This crossmember joins the two lower 30 mm square steel rails of a delivery robot's frame, whose inner faces are 260 mm apart, at the front, middle and rear. Taking its middle as datum, a floor plate lies on it with M6 screws at ±60 mm, a plastic underbody cover hangs below with M6 screws at ±60 mm, and at both ends of the robot a bumper stands off its outward face on M6 screws at ±100 mm, at mid height; plate and cover are 30 mm apart. If the robot drives against a wall at full torque, each bumper screw position takes 467 N; make 180 a year, for wet outdoor use.

Plate and cover leave exactly 30 mm, and the rails are 30 mm square, so the same 30 × 30 × 1.5 mm steel tube fits, sawn to 260 mm and welded between them.

A 1.5 mm wall is too thin for an M6 thread, and nobody can reach a nut inside. So there are 9 mm holes for rivet nuts: two above, two below and two in the outward face, each through one wall only.

The bumper's 467 N acts 30 mm from the tube's end. That makes 14 N m, or about 10 MPa in the full section. The middle tie doesn't need the bumper holes, but gets them all the same, so that one drilling jig and one piece serve all three places. It is coated with the welded frame.

The part in FreeCAD (millimetres):

```python
"""Tie."""

import FreeCAD as App
import Part
from FreeCAD import Vector

RIVET_NUT_D = 9
UP = Vector(0, 0, 1)
DOWN = Vector(0, 0, -1)
RIGHT = Vector(0, -1, 0)
SIDES = (-1, 1)
TUBE = 30
TUBE_WALL = 1.5
TUBE_R = 3
RAIL_Y = 145
TIE_SCREW_Y = 60
BUMPER_Y = 100


def rounded_bar(length, size, radius):
    """A square bar along X, centred on the origin, with its long edges rounded."""
    bar = Part.makeBox(length, size, size, Vector(-length / 2, -size / 2, -size / 2))
    return bar.makeFillet(radius, [e for e in bar.Edges if e.Length > size + 1])


def wall_hole(x, normal, d):
    """A hole through one wall of a tube."""
    start = Vector(x, 0, 0) + normal * (TUBE / 2 + 2)
    return Part.makeCylinder(d / 2, 2 * TUBE_WALL + 4, start, normal * -1)


TIE_L = 2 * RAIL_Y - TUBE
TIE_HOLES = [wall_hole(s * TIE_SCREW_Y, way, RIVET_NUT_D) for s in SIDES for way in (UP, DOWN)] + [wall_hole(s * BUMPER_Y, RIGHT, RIVET_NUT_D) for s in SIDES]

part = rounded_bar(TIE_L, TUBE, TUBE_R)
part = part.cut(rounded_bar(TIE_L, TUBE - 2 * TUBE_WALL, TUBE_R - TUBE_WALL))
part = part.cut(TIE_HOLES)

result = part
Part.show(result)
```
